Two of these tie a swinging arm to its pivot bush, one on each flank. Datum is the pivot axis.

The arm is a 10 x 10 mm bar with a T-slot for M3 down the middle of each flank. Its centre line passes 10 mm in front of the axis. The bush is 8.04 mm in diameter, and each end stands 1.5 mm out from the plane of the bar's flank. A 9 mm spacer runs against that end, so nothing may stand proud of it within 5 mm of the axis.

A fixed bar crosses the full width 23 mm below the axis, and the arm swings 48° and a few degrees more over it. Each flank takes up to 105 N between bush and bar. The arm's angle must not slip. Yearly need: two.

The bush's end fixes the thickness: 1.5 mm sheet finishes flush with it, so the spacer runs on a level face. Stainless 304 is laser-cut with the seat under size, and the seat is then drilled and reamed to 8.1 mm for a close slip fit on the bush.

Two 3.4 mm holes on the bar's centre line, one level with the axis and one 10 mm up, hold the angle that a single bolt would let go.

The fixed bar limits the outline. The plate reaches 17 mm down and 8 mm back, so its lowest corner passes within 18.8 mm of the axis and clears the bar by 4 mm. The narrowest wall round the seat is 3.4 mm. Bearing pressure is 105 / (8 x 1.5) = 9 MPa, which is slight. There is one more 3.4 mm hole behind the bar, and the corners are rounded by 1.5 mm.

The part in OpenSCAD (millimetres):

```openscad
// Pivot plate.

$fn = 96;

// flat stainless brackets
sheet = 1.5;
strap = 9.5;
pitch = 10;
hole = 3.4;
corner_r = 1.5;

arm_offset = 10;

// from the pivot: up the arm, behind it, down it
plate_eye = 7.5;
plate_back = 8;
plate_low = 17;

bush_slip = 8.1;
block_bolt = 13;

// Rounds every corner of the profile, inner and outer alike.
module round_corners(r) {
    offset(r = r) offset(r = -2 * r) offset(delta = r) children();
}

// The origin is the pivot; x runs up the arm, y toward its front.
module pivot_plate_outline(seat_d = bush_slip) {
    near = arm_offset - strap / 2;
    far = arm_offset + strap / 2;
    end = pitch + strap / 2;

    difference() {
        round_corners(corner_r)
            polygon([
                [end, near],
                [end, far],
                [-plate_eye, far],
                [-plate_eye, near],
                [-plate_low, near],
                [-plate_low, -plate_back],
                [plate_eye, -plate_back],
                [plate_eye, near]
            ]);
        circle(d = seat_d);
        for (p = [[0, arm_offset], [pitch, arm_offset], [-block_bolt, -plate_back / 2]])
            translate(p) circle(d = hole);
    }
}

linear_extrude(height = sheet) pivot_plate_outline();
```
